M12 steel studs pass the ends of a transformer's laminated core and draw two clamps together across it. If a stud touched the sheets it would join them electrically and let current circulate. Each stud needs a cover that rules this out.

The clamps' facing sides are 240 mm apart, and tightening may bring them up to 10 mm closer. All of the stud's pull, up to 12 kN, must go into the core and none into the cover. The clamps have 13.5 mm holes for the studs. The closest stud has its axis 12 mm from the end of the core.

The cover sees no other load, only the core's 100 Hz hum, warmth from the core, and storage down to −25 °C. There are eight studs in a transformer and we build 500 a year, so 4,000 covers.

The length matters most. At 230 mm the sleeve is 10 mm shorter than the gap between the clamps, so even when they have closed by their full 10 mm it isn't squeezed, and the core gets all the pull. It then just fills the gap, so it must be cut to 230 mm +0/−1: a longer one would take some of the pull.

I saw it from filament-wound glass tube, which insulates and is stiff enough to stay straight over this length. It needs no mould and no second operation.

The bore is 12.4 mm, which slides over an M12 stud with 0.2 mm all round. Left loose, it would buzz there with the core's hum, so it is bedded on the stud in silicone. The outside is 16 mm. That is larger than the 13.5 mm holes in the clamps, so the sleeve can't creep into one and uncover the stud at the other end. It also leaves 12 − 8 = 4 mm of air to the core at the closest stud.

The model, in OpenSCAD:

```openscad
// Stud sleeve. Keeps the stud off the core's end. It stops short of both clamps, so that all the stud's pull goes into the yoke.

$fn = 96;

PACKETS = [[180, 50], [170, 64], [155, 77], [135, 89], [115, 98], [95, 106]];  // sheet width and half stack, 323 cm2 net
CORE_Y = PACKETS[len(PACKETS) - 1][1];
TIE_T = 8;
TIE_INSULATION_T = 5;
TIE_WRAP_T = 0.5;
TIE_STACK = TIE_INSULATION_T + TIE_T + 2 * TIE_WRAP_T;
CLAMP_IN = CORE_Y + TIE_STACK;
STUD_TAKE_UP = 10;
STUD_SLEEVE_D = 16;
STUD_SLEEVE_BORE = 12.4;
STUD_SLEEVE_L = 2 * CLAMP_IN - STUD_TAKE_UP;
bore = STUD_SLEEVE_BORE;
outside = STUD_SLEEVE_D;
length = STUD_SLEEVE_L;
eps = 0.01;

module ring() {
    difference() {
        cylinder(d = outside, h = length);
        translate([0, 0, -eps])
            cylinder(d = bore, h = length + 2 * eps);
    }
}

ring();
```
